At the rear end of a servo rotor we need a ring that closes off the magnets and gives the balancing machine something to drill. It turns at up to 5,000 rpm and may reach about 100 °C.

Measured from the core's end face: the shaft seat is 19.04 mm and continues past the ring. The magnets end flush with the core, at 43.8 mm diameter. A thin steel sleeve, 43.95 mm inside, is bonded over them and runs on 2.5 mm past the core; the ring has to support it there. The next fixed part is a bearing hub, 6.2 mm away. The ring mustn't lead magnetic flux from pole to pole. One per motor, 20,000 a year.

Aluminium doesn't carry the magnets' flux, drills cleanly and adds little inertia, so I turn the ring from 6061-T6.

Its 19 mm bore has 0.04 mm of grip on the seat, and it is pressed up against the core. The outside is 43.8 mm, level with the magnets, which leaves 0.075 mm all round for the sleeve's bond. At 3 mm thick it reaches past the sleeve's 2.5 mm overhang and stays 3.2 mm clear of the bearing hub.

The solid face between bore and rim is there for balancing. A 4 mm hole drilled 2 mm deep, measured to the tip of the usual 118° point, removes about 0.04 g; at 18 mm radius that corrects 0.7 g mm. The point alone is 1.2 mm long, so 2 mm at full diameter would go through the ring and into the core.

All four edges have 0.4 mm chamfers. They start the ring on the shaft and let the sleeve slide over without catching.

The model, in build123d:

```python
"""Balance ring."""

from build123d import *

CORE_BORE = 19
RING_T, RING_D, RING_CHAMFER = 3, 43.8, 0.4


def section(points):
    """Half of a round piece's section, from (radius, z) points; a third number rounds that corner."""
    with BuildSketch(Plane.XZ, mode=Mode.PRIVATE) as half:
        with BuildLine():
            Polyline(*(p[:2] for p in points), close=True)
        make_face()
        for r, z, corner in (p for p in points if len(p) == 3):
            fillet(half.vertices().sort_by_distance((r, z, 0))[0], corner)
    return half.sketch


def band(r0, r1, z0, z1):
    return section([(r0, z0), (r1, z0), (r1, z1), (r0, z1)])


hole = CORE_BORE

with BuildPart() as ring:
    revolve(band(hole / 2, RING_D / 2, 0, RING_T), Axis.Z)
    chamfer(ring.edges().filter_by(GeomType.CIRCLE), RING_CHAMFER)

result = ring.part
```
